- Fixed shaft on which a track's front wheel turns in oil.
- Datum: the wheel's middle plane; all positions hold on both sides of it.
- Two bronze bushes, bore 30, from 2.5 to 38.3; the wheel backs them only as far as 20.5.
- Two seal collars, bore 25, are pressed on from 38.5 to 51.5.
- Two fork arms, 20 thick, from 52 to 72, with slots 22 wide. An M8 set screw comes down through each arm at 62 and must stop the shaft turning.
- The wheel has an oil chamber between the bushes; it is evacuated and filled through the shaft, which takes an M10 × 1 plug.
- Load: up to 40 kN, level, when the track's recoil reaches its stop.
- Mud outside. No service between overhauls.
- 80 a year.

Each arm pushes with 20 kN, about 50 mm outside the middle of the wheel's support. That is 1.0 kN m, and a 30 mm journal sees 390 MPa. Plain carbon steel would have almost no reserve, so I take 42CrMo4. The shaft is turned from both ends, induction hardened for the bushes, and ground.

It steps down outward so that everything slides on from the ends: journal 29.85, collar seats 25.05 for a press fit, ends 21.9 for the slots. The steps have 0.8 mm radii, because the first still sees about 300 MPa. At 142 mm long, it ends 1 mm inside the arms' outer faces.

The outer steps stand at 50.7, so that their radii end at 51.5, flush with the collars. Steps at 51.5 would lie too near the arms: their radii would run on to 52.3, and the slots' inner edges, at 52, would ride on the radii, which would be 0.06 mm proud there.

Oil enters at one end, through the plug's thread and a 9 mm bore to just past the middle. A 4 mm cross hole opens up and down into the chamber. The load is level, so these openings lie where bending stress is least. Flats on top of both ends, 9.5 mm from the axis, take the set screws.

The part in CadQuery (millimetres):

```python
"""Idler shaft. It lies along Z, with the wheel's middle plane at z = 0; +X is up."""

import cadquery as cq


def both_ends(half):
    """A turned section (r, z) from its upper half, which runs from the inside to the outside."""
    return half + [(r, -z) for r, z in reversed(half)]


YOKE_T = 20
YOKE_Y = 62
YOKE_PLAY = 0.5
JOURNAL_D = 30
SHAFT_END_D = 25
CORNER_R = 0.8
PRESS = 0.05
JOURNAL_PLAY = 0.15
SEAL_DEPTH = 9
COLLAR_L = 22
SEAT_END = COLLAR_L - CORNER_R  # the outer step's radius ends flush with the collar, clear of the arm
IDLER_SEAL_Z = YOKE_Y - YOKE_T / 2 - YOKE_PLAY - COLLAR_L
IDLER_END_D, END_PLAY, IDLER_END_Z, END_FLAT, END_FLAT_Z = 22, 0.1, 71, 9.5, 55


def shaft_steps(seal_z):
    """The collar's seat and the journal, from the outer end inward."""
    journal, seat, shoulder = (JOURNAL_D - JOURNAL_PLAY) / 2, (SHAFT_END_D + PRESS) / 2, seal_z + SEAL_DEPTH
    return [(seat - 0.5, seal_z + SEAT_END), (seat, seal_z + SEAT_END - 1), (seat, shoulder), (journal - 0.5, shoulder), (journal, shoulder - 1)]


IDLER_SHAFT_HALF = [(0, IDLER_END_Z), (IDLER_END_D / 2 - 1, IDLER_END_Z), ((IDLER_END_D - END_PLAY) / 2, IDLER_END_Z - 1),
                    ((IDLER_END_D - END_PLAY) / 2, IDLER_SEAL_Z + SEAT_END)] + shaft_steps(IDLER_SEAL_Z)
PLUG_D = 10
PLUG_PITCH = 1
PLUG_THREAD_L = 11
OIL_WAY_END = -4
OIL_CROSS_D = 4


def section(points):
    """A half section (r, z), to revolve about Z."""
    return cq.Workplane("XZ").polyline(points).close()


def tapped_hole(diameter, pitch, depth, drilled=None):
    """The half section of a blind tapped hole that goes down from z = 0, with the drill's run-out and point."""
    core, drilled = (diameter - pitch) / 2, drilled or depth + 3 * pitch
    return [(0, 0), (diameter / 2, 0), (diameter / 2, -depth), (core, -depth), (core, -drilled), (0, -drilled - 0.6 * core)]


def circles(part, diameter):
    return part.edges("%CIRCLE").filter(lambda edge: abs(2 * edge.radius() - diameter) < 0.01)


shaft = section(both_ends(IDLER_SHAFT_HALF)).revolve(360, (0, 0, 0), (0, 1, 0))
for diameter in (SHAFT_END_D + PRESS, IDLER_END_D - END_PLAY):
    shaft = circles(shaft, diameter).sort(lambda edge: edge.Center().z)[1:3].fillet(CORNER_R)

# Oil way from an M10 x 1 plug, up and down into the chamber between the bushes
oil_way = tapped_hole(PLUG_D, PLUG_PITCH, PLUG_THREAD_L, IDLER_END_Z - OIL_WAY_END)
shaft = shaft.cut(section([(r, z + IDLER_END_Z) for r, z in oil_way]).revolve(360, (0, 0, 0), (0, 1, 0)))
shaft = shaft.cut(cq.Workplane("YZ").circle(OIL_CROSS_D / 2).extrude(JOURNAL_D, both=True))

# flats for the set screws
flats = (
    cq.Workplane("YZ")
    .workplane(offset=END_FLAT)
    .rarray(1, 2 * END_FLAT_Z + IDLER_END_D, 1, 2)
    .rect(IDLER_END_D, IDLER_END_D)
    .extrude(IDLER_END_D)
)
shaft = shaft.cut(flats)

result = shaft
```
